This indoor vacuum gauge's enclosure, 1,000 a year, holds a 220.5 mm sensor whose 12.7 mm tubes leave opposite walls, and lets it out whole. With x along them and z up from under the floor's centre, they lie at y 30, z 62 in 56 mm collars, each with three M5 screws on a 46 mm circle, floating 1 mm; the -y wall takes a hinge, two M4 screws at x -64.5 and -20, z 63, and a 39 x 20 mm mains entry at x -45.5, z 25; the +y wall a clamp and a 22.2 mm socket at x 54, z 74, with M3 screws at x 42.5, z 62.5 and x 65.5, z 85.5. The floor carries a board on M3 studs, 57 x 43 mm apart about x 37, y -43, with terminals between, on two posts at x 40 and 48, y -38, and wire clips on two M4 studs at x 22, y -50 and -26; two M4 earth studs are welded on inside, at x 22, y -38 on the floor and at x 37, z 78 on the -y wall, and an M3 stud for the tie base of the lid's earth wire at y -54, z 88 on the +x wall; feet have mounting holes at x ±85.75, and the rim sinks 2.7 mm into foam 132-156 mm square at z 98.5.

The sensor is longer than the space between the walls, so it goes in tilted, one tube first. Each end wall has a 35 mm hole, wide enough for a 12.7 mm tube at a slant, and the 56 mm collar covers it afterwards. The collars' M5 screws get 7 mm holes for their float.

I make the box from 1.5 mm DC01 sheet, laser cut, folded into a tray, welded at the corners and powder coated, with the welded studs and the steel under the earth studs' 12 mm washers masked, so that the earth lugs sit on bare metal; 1,000 a year would not pay for casting tools. The front and back walls wrap 5 mm past the corner bends, so each seam lies on a flat face, where it can be dressed. Holes stay at least 6 mm from the bends, so folding does not distort them.

At 152.4 mm square the rim lands on the foam and leaves 9.55 mm from the wall to each mounting hole's centre, room for a washer.

The model, in build123d:

```python
"""Box. Here z = 0 is the underside of the 2 mm feet, so each z is 2 more than when measured from under the floor."""

from math import cos, radians, sin
from build123d import *

CLEAR = {2.5: 2.9, 3: 3.4, 4: 4.5, 5: 5.5}  # clearance holes
CLINCH = {3: (4.2, 6.3, 1.5), 4: (5.4, 7.9, 2), 5: (6.4, 8.7, 2)}  # self-clinching nuts: hole, body, height
T, BEND_R = 1.5, 1.5
OUT_R = BEND_R + T
WRAP, SEAM = 5, 0.2  # corner seams are drawn as folded, before they are welded and dressed
BOX, BOX_H = 152.4, 101.2
WALL = BOX / 2
INSIDE = WALL - T
FOOT_T = 2
PORT_Y, PORT_Z, PORT_HOLE, PORT_PCD = 30, 64, 35, 46  # the wide holes let the welded sensor in at a slant
FLOAT_HOLE = 7  # each collar floats 1 on its screws and lines up with its tube
WINDOW_X, ENTRY_Z, WINDOW_L, WINDOW_H, WINDOW_R = -45.5, 27, 39, 20, 1
SUPPLY_SCREWS_X, SUPPLY_SCREW_Z = (-64.5, -20), 65
SOCKET_X = 54
SOCKET_Z = 76
SOCKET_HOLE = 22.8
SOCKET_PITCH = 23
SOCKET_SCREWS = [(SOCKET_X + s * SOCKET_PITCH / 2, SOCKET_Z + s * SOCKET_PITCH / 2) for s in (1, -1)]
BOARD_Y = -43
BOARD_HOLES = [(x, y) for x in (-28.5, 28.5) for y in (-21.5, 21.5)]
SIGNAL_X = 37
BOARD_STUDS = [(SIGNAL_X + x, BOARD_Y + y) for x, y in BOARD_HOLES]
STRIP_X = 44
STRIP_Y = -38
STRIP_PITCH = 8
STRIP_POSTS = [(STRIP_X + s * STRIP_PITCH / 2, STRIP_Y) for s in (1, -1)]
CLIP_ARM = 10
CLIP_X = 22
CLIP_OFF = 22
CLIP_STUDS = [(CLIP_X, STRIP_Y + s * (CLIP_OFF - CLIP_ARM)) for s in (-1, 1)]
COLLARS = [Pos(-s * INSIDE, PORT_Y, PORT_Z) * Rot(0, 0, 90 - 90 * s) * Location(Plane.YZ) for s in (1, -1)]


def polar(r, angle):
    return r * cos(radians(angle)), r * sin(radians(angle))


COLLAR_HOLES = [polar(PORT_PCD / 2, a) for a in (0, 120, 240)]


def bent(*middle, t=T):
    """Section of the sheet, bent along its middle line."""
    with BuildSketch() as section:
        with BuildLine():
            FilletPolyline(*middle, radius=t * (BEND_R / T + 0.5))
        trace(line_width=t)
    return section.sketch


def tray(size, height):
    """Square pan; the front and back walls wrap round the corners and butt against the side walls for welding."""
    flat, mid = size / 2 - OUT_R, size / 2 - T / 2
    seam, above = flat - WRAP, OUT_R + SEAM
    with BuildPart() as pan:
        with BuildSketch(Plane.YZ):
            add(bent((-mid, height), (-mid, T / 2), (mid, T / 2), (mid, height)))
        extrude(amount=flat, both=True)
        with BuildSketch(Plane.XZ):
            add(bent((-mid, height), (-mid, T / 2), (mid, T / 2), (mid, height)))
        extrude(amount=flat, both=True)
        with Locations((0, seam - SEAM, OUT_R), Location((0, SEAM - seam, OUT_R), (0, 0, 180))):
            Box(size, WRAP + SEAM, height, align=(Align.CENTER, Align.MIN, Align.MIN), mode=Mode.SUBTRACT)
        with BuildSketch(Plane.XY.offset(above)):
            with PolarLocations(0, 2):
                add(bent((-mid, seam), (-mid, mid), (mid, mid), (mid, seam)))
        extrude(amount=height - above)
    return pan.part


with BuildPart() as box:
    with Locations((0, 0, FOOT_T)):
        add(tray(BOX, BOX_H))
    with BuildSketch(*[Plane(collar) for collar in COLLARS]):
        Circle(PORT_HOLE / 2)
        with Locations(*COLLAR_HOLES):
            Circle(FLOAT_HOLE / 2)
    extrude(amount=-T, mode=Mode.SUBTRACT)
    with BuildSketch(Plane.XZ.offset(INSIDE)):  # hinge wall
        with Locations((WINDOW_X, ENTRY_Z)):
            RectangleRounded(WINDOW_L, WINDOW_H, WINDOW_R)
        with Locations(*[(x, SUPPLY_SCREW_Z) for x in SUPPLY_SCREWS_X]):
            Circle(CLEAR[4] / 2)
    extrude(amount=T, mode=Mode.SUBTRACT)
    with BuildSketch(Plane.XZ.offset(-WALL)):  # clamp wall
        with Locations((SOCKET_X, SOCKET_Z)):
            Circle(SOCKET_HOLE / 2)
        with Locations(*SOCKET_SCREWS):
            Circle(CLEAR[3] / 2)
    extrude(amount=T, mode=Mode.SUBTRACT)
    with Locations(*BOARD_STUDS):
        Hole(3 / 2)
    with Locations(*STRIP_POSTS):
        Hole(CLINCH[3][0] / 2)
    with Locations(*CLIP_STUDS):
        Hole(4 / 2)

result = box.part
```
